This part straps to the forearm and carries the controller and the fixed wrist pivot of a hand-motion exoskeleton. Datum: skin face, under the middle of the controller's socket edge; y toward the hand, z up.

- Arduino Uno R3, 68.6 × 53.4 mm. M3 holes at (24.13, 13.97), (19.05, 66.04), (−8.89, 66.04) and (−24.13, 15.24); a header socket stands 2.29 mm from the last one's centre. Solder tails hang 2 mm.
- Wrist axle: 6.35 mm, across, at y 106, z 4.5, with shoulders 54.8 mm apart. Links swing outside them.
- Clamp bar above the axle: 52 × 12.5 mm, underside at z 12.6. M4 screws at x ±21, in recesses 8 mm wide and 2.2 deep. Five ribbons, 3.6 × 0.9 mm at 7 mm pitch, slide under it in notches 1.0 deep.
- Two straps, 20 × 1.4 mm.
- 40 N along the arm at the axle.
- At most 140 × 75 mm; bare skin; 50 °C.
- 20 a year.

At 20 a year a tray with tunnels, bosses and a bored block is a printed part. PETG stands the 50 °C. It is printed floor down.

The floor is 7.6 mm thick, so that strap tunnels of 22 × 2 mm fit inside it over 2.8 mm of material. Between the tunnel and the front bosses the pocket under the board goes down to a 2.4 mm floor, to save weight.

Three bosses hold the board 4 mm above the main pocket, clear of its tails. The fourth hole gets only a 4.6 mm rest: an M3 button head has a radius of 2.85 mm and would hit the socket 2.29 mm away.

The wrist block is bored 6.6 mm, for 0.25 mm of play. Collars stand out 1.2 mm at each end, 0.2 mm short of the axle's shoulders, and keep the links off the block. Two 7.6 mm spigots locate the clamp bar and hold its inserts. Grooves 0.4 mm deep give each ribbon 1.4 mm of height, so it slides.

The part in CadQuery (millimetres):

```python
"""Forearm tray. Here z = 0 is the top of the floor, 7.6 above the brief's datum on the skin face; x and y are the same."""

import math
import cadquery as cq

m4_seat = 5
m3_seat = 4
short_insert_l = 3
insert_relief = 1
lead_in = 0.3
barrel_bore = 6.6
tray_w, tray_t, tray_elbow, tray_taper = 59, 7.6, -12.4, 70
tray_corner, skin_edge = 1.5, 0.5
wall_t, wall_h, wall_from, wall_to, wall_slopes = 2, 6, -10, 66, (1, 3)
tunnel_w, tunnel_h, tunnel_z, tunnel_corner, tunnel_lip = 22, 2, -3.8, 0.8, 0.7  # the straps pull on a floor of 2.8 with a rounded lip
tunnel_roof = 1.2  # shuts the arm strap's tunnel off from the Uno's pocket
pocket_depth, pocket_rim, pocket_corner = -tunnel_z - tunnel_h / 2 - tunnel_roof, 1, 2
hollow_w, hollow_l, hollow_y, hollow_floor = 46, 36, 42.5, 2.4  # between the tunnel and the front bosses the pocket goes deeper, to save weight
bay_w, bay_l = 9, 6  # the pocket's bay under the processor's programming header
boss_d, boss_foot, boss_h = 6.6, 8, 4 - pocket_depth  # 4 free under the Uno
rest_d, rest_hole = 4.6, 2.6  # the rest under the empty hole clears the solder tail of the first digital pin
wrist_strap_y, arm_strap_y = 86.5, 11
block_l, block_w, block_y = 52, 12.5, 106
block_top, block_foot = 8.1, 4.5  # above and below the wrist pivot
pivot_z = block_foot - tray_t
block_ease = 1.5
bar_screw_pitch = 42
spigot_d = 7.6
spigot_h = 2.2
spigot_hole = 5.4
side_gap = 1.4
block_cove = 5.6  # a blend from the tray's block to its floor, so high above the pivot
axle_play = 0.2
collar_d, collar_l = 10, side_gap - axle_play  # a low collar on each end of a block keeps the side link clear of it
pitch = 2.54
uno_l = 68.6
uno_w = 53.4
uno_screws = [(24.13, 13.97), (19.05, 66.04), (-8.89, 66.04)]
uno_free_hole = (-24.13, 15.24)
processor_header = (-1.3, 64.9)
core_d = 0.9
notch_pitch = 7
notch_w = 4.2
slide_depth = 0.4  # the ribbons slide in grooves on the tray's block, and draw on their arches over the Uno as the wrist bends
block_flare = (10, 4)  # radius and length: both mouths of each notch and groove are rounded

digits = ["thumb", "index", "middle", "ring", "little"]  # one ribbon groove for each
SIDES = (-1, 1)
bar_screws = [(side * bar_screw_pitch / 2, 0) for side in SIDES]
spigot_top = block_top + spigot_h
notch_xs = [(i - 2) * notch_pitch for i in range(len(digits))]


def ribbon_way(depth, length=block_w, flare=block_flare):
    """The room for one ribbon across a block or bar: so deep below z = 0, with a flared mouth at each end."""
    flare_r, flare_l = flare
    end, throat = length / 2, length / 2 - flare_l
    mouth = depth + flare_r - math.sqrt(flare_r ** 2 - flare_l ** 2)
    halfway = depth + flare_r - math.sqrt(flare_r ** 2 - (flare_l / 2) ** 2)
    return (
        cq.Workplane("YZ")
        .moveTo(-throat, -depth)
        .lineTo(throat, -depth)
        .threePointArc((throat + flare_l / 2, -halfway), (end, -mouth))
        .lineTo(end, core_d)
        .lineTo(-end, core_d)
        .lineTo(-end, -mouth)
        .threePointArc((-throat - flare_l / 2, -halfway), (-throat, -depth))
        .close()
        .extrude(notch_w / 2, both=True)
    )


def wrist_collars():
    """The collars on both ends of a wrist block, level with its underside."""
    flat = math.sqrt((collar_d / 2) ** 2 - block_foot ** 2)
    collar = (
        cq.Workplane("YZ", origin=(block_l / 2 - skin_edge, 0, 0))
        .moveTo(-flat, -block_foot)
        .threePointArc((0, collar_d / 2), (flat, -block_foot))
        .close()
        .extrude(skin_edge + collar_l)
    )
    return collar.union(collar.mirror("YZ"))


def axle_bore():
    """The bore through a wrist block and its collars, with a lead-in at each end."""
    reach = block_l / 2 + collar_l
    bore_r = barrel_bore / 2
    return (
        cq.Workplane("XY")
        .polyline([
            (-reach, 0),
            (-reach, bore_r + lead_in),
            (-reach + lead_in, bore_r),
            (reach - lead_in, bore_r),
            (reach, bore_r + lead_in),
            (reach, 0),
        ])
        .close()
        .revolve(360, (0, 0, 0), (1, 0, 0))
    )


half = [(tray_w / 2, tray_elbow), (tray_w / 2, tray_taper), (block_l / 2, block_y - block_w / 2), (block_l / 2, block_y + block_w / 2)]
tray = (
    cq.Workplane("XY")
    .polyline(half + [(-x, y) for x, y in reversed(half)])
    .close()
    .extrude(-tray_t)
    .edges("|Z").edges("<Y").fillet(tray_corner)
)
tray = tray.faces("<Z").edges(">Y").chamfer(block_ease)
tray = tray.faces("<Z").edges("not >Y").chamfer(skin_edge)

# Wrist block, blended into the floor
block_back, block_front = block_y - block_w / 2, block_y + block_w / 2
block = (
    cq.Workplane("YZ")
    .polyline([
        (block_back - block_cove, pivot_z),
        (block_front, pivot_z),
        (block_front, pivot_z + block_top),
        (block_back, pivot_z + block_top),
        (block_back, pivot_z + block_cove),
    ])
    .close()
    .extrude(block_l / 2, both=True)
)
tray = tray.union(block)

# Side walls, sloped at both ends
wall = (
    cq.Workplane("YZ", origin=(tray_w / 2, 0, 0))
    .polyline([(wall_from, 0), (wall_to + wall_slopes[1], 0), (wall_to, wall_h), (wall_from + wall_slopes[0], wall_h)])
    .close()
    .extrude(-wall_t)
)
tray = tray.union(wall).union(wall.mirror("YZ"))

# Room for the solder tails, and three bosses with inserts
pocket = (
    cq.Workplane("XY", origin=(0, (uno_l - pitch) / 2, 0))
    .rect(uno_w - 2 * pocket_rim, uno_l - pitch - 2 * pocket_rim)
    .extrude(-pocket_depth)
    .edges("|Z").fillet(pocket_corner)
)
bay = (
    cq.Workplane("XY", origin=(*processor_header, 0))
    .rect(bay_w, bay_l)
    .extrude(-pocket_depth)
    .edges("|Z").fillet(pocket_rim)
)
hollow = (
    cq.Workplane("XY", origin=(0, hollow_y, 0))
    .rect(hollow_w, hollow_l)
    .extrude(hollow_floor - tray_t)
    .edges("|Z").fillet(2 * pocket_corner)
)
tray = tray.cut(pocket).cut(bay).cut(hollow)

bosses = cq.Workplane("XY").pushPoints(uno_screws).circle(boss_d / 2).extrude(boss_h)
feet = cq.Workplane("XY").pushPoints(uno_screws).circle(boss_foot / 2).extrude(-pocket_depth)
tray = (
    tray.union(bosses)
    .union(feet)
    .copyWorkplane(cq.Workplane("XY", origin=(0, 0, boss_h)))
    .pushPoints(uno_screws)
    .cskHole(m3_seat, m3_seat + 2 * lead_in, 90, depth=short_insert_l + insert_relief)
)

rest_plane = cq.Workplane("XY", origin=(*uno_free_hole, -pocket_depth)).plane
rest = cq.Workplane(rest_plane).circle(rest_d / 2).extrude(boss_h + pocket_depth)
rest_foot = cq.Workplane(rest_plane).center(-rest_d / 4, 0).rect(rest_d / 2, rest_d).extrude(pocket_depth)
rest_room = cq.Workplane(rest_plane).circle(rest_hole / 2).extrude(boss_h + pocket_depth)
tray = tray.union(rest).union(rest_foot).cut(rest_room)

# Strap tunnels
tunnels = (
    cq.Workplane("YZ", origin=(-tray_w / 2, 0, 0))
    .pushPoints([(wrist_strap_y, tunnel_z), (arm_strap_y, tunnel_z)])
    .rect(tunnel_w, tunnel_h)
    .extrude(tray_w)
    .edges("|X").fillet(tunnel_corner)
)
tray = tray.cut(tunnels)
lips = [
    edge
    for side in tray.faces().vals()
    if abs(side.Center().x) > block_l / 2
    for mouth in side.innerWires()
    for edge in mouth.Edges()
]
tray = tray.newObject(lips).fillet(tunnel_lip)

# Clamp inserts, wrist pivots and the ribbons' grooves
spigots = (
    cq.Workplane("XY", origin=(0, block_y, pivot_z + block_top))
    .pushPoints(bar_screws)
    .circle(spigot_d / 2)
    .extrude(spigot_h)
)
tray = (
    tray.union(spigots)
    .copyWorkplane(cq.Workplane("XY", origin=(0, block_y, pivot_z + spigot_top)))
    .pushPoints(bar_screws)
    .cskHole(m4_seat, m4_seat + 2 * lead_in, 90, depth=spigot_hole)
)
tray = tray.union(wrist_collars().translate((0, block_y, pivot_z)))
tray = tray.cut(axle_bore().translate((0, block_y, pivot_z)))
groove = ribbon_way(slide_depth)
for x in notch_xs:
    tray = tray.cut(groove.translate((x, block_y, pivot_z + block_top)))

result = tray
```
